Both ends of a catheter balloon are shaped by this part. It closes the end of a tubular mould with an 8 mm cavity and forms a 60 degree cone down to a neck for 1.9 mm tube. The surface shows on the balloon.

- It enters a heated sleeve with a 13.5 mm bore and must centre itself there.
- It meets the mould's end face, which on one side is only 11.3 in outside diameter.
- Behind it is a plastic stem, 12.8 across, with a seat 6.5 in diameter and 14.5 deep. The stem's end face takes the thrust. A 2.5 mm pin crosses the seat 10 below that face, 3.5 off the axis, and must keep the head without holding it rigid.

It sees 200 °C, 69 bar inside and 815 N of closing force. Two per machine: 120 a year.

The cone should be as hot as the mould, so the head must conduct: phosphor bronze, turned from bar, with the cone polished.

Its diameter is 13.45. With 0.05 of play the sleeve centres it, while the stem only pushes. The shank is 6 across in the stem's 6.5 seat, which leaves it free to find its place.

A 60 degree countersink cuts the cone from 8 at the face to a 2.2 neck, 5.0 deep. The head is 6 long, enough for the cone and a little metal behind it. The flat face outside the cone meets the mould on at least 50 mm²: 815 / 50 = 16 MPa.

A groove 3.15 wide with a 4 mm root lies 10 behind the head. The pin reaches 0.75 into the shank's outline there but clears the root by 0.25, so it keeps the head and never clamps it. The rear of the bore is chamfered to lead the tube in.

CAD program (CadQuery, mm):

```python
"""Plug head."""

import math
import cadquery as cq

MOULD_D = 13.5
BALLOON_D = 8
NECK_D = 2.2
HEAD_L = 6
SHANK_D = 6
SHANK_L = 14
HEAD_PIN_AT = (3.5, 10)
HEAD_GROOVE = (4, 3.15)
SIDES = (-1, 1)


def turned(profile):
    """A body of revolution about z, from corners (diameter, z)."""
    return cq.Workplane("XZ").polyline([(d / 2, z) for d, z in profile]).close().revolve(360, (0, 0), (0, 1))


def grooved(d, root, z0, z1):
    return [(d, z0), (root, z0), (root, z1), (d, z1)]


HEAD_D = MOULD_D - 0.05
HEAD_WAIST = [side * HEAD_GROOVE[1] / 2 - HEAD_PIN_AT[1] for side in SIDES]
HEAD_OUT = [(SHANK_D - 1, -SHANK_L), (SHANK_D, 0.5 - SHANK_L), *grooved(SHANK_D, HEAD_GROOVE[0], *HEAD_WAIST), (SHANK_D, 0), (HEAD_D, 0), (HEAD_D, HEAD_L - 0.5), (HEAD_D - 1, HEAD_L)]
HEAD_CONE = (BALLOON_D - NECK_D) / 2 / math.tan(math.radians(30))  # the balloon's cone, 60 degrees
LEAD_IN = [(NECK_D, 0.8 - SHANK_L), (NECK_D + 2 * 0.8, -SHANK_L)]

head = turned([*LEAD_IN, *HEAD_OUT, (BALLOON_D, HEAD_L), (NECK_D, HEAD_L - HEAD_CONE)])

result = head
```
